We need 2,000 a year of the tubular cover that leads water to a boat thruster's 86 mm propeller and keeps out anything 10 mm thick. Measured aft from the shoulder of the hull's round leg, 144 mm across, it passes over the leg's spigot, 135 mm across and 7 mm long, without touching it, and fits over a bulkhead 135.5 mm across at 16.4 mm with six radial M4 threads 60 degrees apart, over a stay 131.1 mm across at 89 to 95 mm, and over a nozzle unit that is 128 mm across where it starts at 152 mm and 124.1 mm across at 222 mm, where it takes three radial M3 screws at 0, 180 and 270 degrees from one of the M4 threads. Water must enter between bulkhead and nozzle, the end may reach 250 mm, and the cover must bear a 300 N push from the side at 222 mm, in salt water and sun.

The seats all lie on one slim cone, so the cover is a cone too: 144 mm at the leg, tapering to 131 mm at its end 235 mm aft, with a 3.5 mm wall and 0.3 mm of play a side. That taper is also the draft for a core drawn forward. Glass-filled nylon is stiff and does not corrode. The front edge starts at 1 mm, clear of the hull, and the bore clears the spigot by 0.8 mm a side.

Forty slots, 5.5 mm wide, run from 50 to 151 mm. They open about 206 cm², against a propeller disc of 58 cm². The slots of each quarter lie parallel, so four slides form them all.

A 6 mm band over the stay ties the bars; it is sunk 1.2 mm below the surface. Under 300 N the most loaded bar takes about 15 N sideways. Over the 56 mm behind the band that gives roughly 33 MPa; an unbroken 101 mm bar would see almost 60.

The nine screw holes are drilled and countersunk in a jig.

The part in build123d (millimetres):

```python
"""Shroud."""

import math
from build123d import *

def radial(radius, z, angles, **hole):
    ways = [(math.cos(math.radians(a)), math.sin(math.radians(a))) for a in angles]
    return [dict(at=(radius * c, radius * s, z), along=(-c, -s, 0), **hole) for c, s in ways]


DRAFT, DRILL_POINT = 1, 0.6
SPIGOT_L = 7
GASKET_GAP = 3.4
SHROUD_L, SHROUD_FRONT_D, SHROUD_REAR_D = 235, 144, 131
SHROUD_WALL = 3.5
SHROUD_GAP = 1
SLOTS, SLOT_W, SLOT_FROM, SLOT_TO = 40, 5.5, 50, 151
BAND_SINK = 1.2  # a sunken band over the stay parts the slots into two rows and ties the bars
SLIDES = 4  # the slots of each quarter lie parallel
SHROUD_CLOCK = 180 / SLOTS  # half a slot pitch: the holes are set back by it, because the cover is fitted turned by as much, which brings one slot to the top (+y)


def shroud_r(z, inside=0):
    return (SHROUD_FRONT_D + (SHROUD_REAR_D - SHROUD_FRONT_D) * z / SHROUD_L) / 2 - inside


BULKHEAD_Z = SPIGOT_L + GASKET_GAP
BULKHEAD_T = 12
COLLAR_Z, COLLAR_ANGLES = BULKHEAD_Z + BULKHEAD_T / 2, range(0, 360, 60)
CASE_END = 89
STAY_T = 6
CAP_Z = CASE_END + STAY_T
GUARD_SCREW_Z = 222
GUARD_ANGLES = (0, 180, 270)
SHROUD_HOLES = radial(shroud_r(COLLAR_Z), COLLAR_Z, [a - SHROUD_CLOCK for a in COLLAR_ANGLES], d=4.5, depth=5, countersink=9.3)
SHROUD_HOLES += radial(shroud_r(GUARD_SCREW_Z), GUARD_SCREW_Z, [a - SHROUD_CLOCK for a in GUARD_ANGLES], d=3.4, depth=5, countersink=7)


def outline(corners, plane=Plane.XY):
    """A face through corners (u, v) or (u, v, radius)."""
    with BuildSketch(mode=Mode.PRIVATE) as sketch:
        Polygon(*[c[:2] for c in corners], align=None)
        for c in corners:
            if len(c) > 2 and c[2] > 0:
                fillet(sketch.vertices().sort_by_distance((c[0], c[1], 0))[0], c[2])
    return plane * sketch.sketch.face()


def turned(corners):
    """A body of revolution about Z through corners (r, z) or (r, z, radius)."""
    with BuildPart(mode=Mode.PRIVATE) as body:
        revolve(outline(corners, Plane.XZ), Axis.Z)
    return body.part


def drilled(holes):
    """What drills, taps and countersinks take away."""
    cuts = []
    for h in holes:
        r, depth = h.get("ream", h["d"]) / 2, h["depth"]
        side = [(r, -1)]
        if "tap" in h:
            side = [(h["tap"] / 2, -1), (h["tap"] / 2, h["tap_depth"]), (r, h["tap_depth"])]
        elif "countersink" in h:
            side = [(h["countersink"] / 2 + 1, -1), (r, h["countersink"] / 2 - r)]
        elif "counterbore" in h:
            wide, deep = h["counterbore"]
            side = [(wide / 2, -1), (wide / 2, deep), (r, deep)]
        point = r * DRILL_POINT if r < 13 else 0
        cuts.append(Plane(h["at"], z_dir=h["along"]) * turned([(0, -1), *side, (r, depth), (0, depth + point)]))
    return cuts


def shroud_cone(inside, start=SHROUD_GAP, end=SHROUD_L):
    return turned([(0, start), (shroud_r(start, inside), start), (shroud_r(end, inside), end), (0, end)])


def slot_blades(under=0):
    """The intake slots of the quarter that faces +x."""
    blades = []
    for k in range(SLOTS // SLIDES):
        turn = math.radians((k + 0.5) * 360 / SLOTS - 180 / SLIDES)
        front, rear = (Vector(shroud_r(z, SHROUD_WALL / 2) * math.sin(turn), z) for z in (SLOT_FROM + SLOT_W / 2, SLOT_TO - SLOT_W / 2))
        with BuildPart(mode=Mode.PRIVATE) as blade:
            with BuildSketch(Plane.YZ.offset(shroud_r(SLOT_FROM) * math.cos(turn) + 4)):
                with Locations((front + rear) / 2):
                    SlotCenterToCenter((rear - front).length, SLOT_W * math.cos(turn) + 0.2 - under, rotation=(rear - front).get_angle(Vector(1, 0)))
            extrude(amount=-14, taper=DRAFT)
            add(shroud_cone(BAND_SINK, CASE_END, CAP_Z), mode=Mode.SUBTRACT)
        blades.append(blade.part)
    return blades


with BuildPart() as shroud:
    revolve(outline([(shroud_r(z, inside), z) for z, inside in ((SHROUD_GAP, SHROUD_WALL), (SHROUD_GAP, 0), (SHROUD_L, 0), (SHROUD_L, SHROUD_WALL))], Plane.XZ), Axis.Z)
    blades = slot_blades()
    with PolarLocations(0, SLIDES):
        add(blades, mode=Mode.SUBTRACT)
    add(drilled(SHROUD_HOLES), mode=Mode.SUBTRACT)

result = shroud.part
```
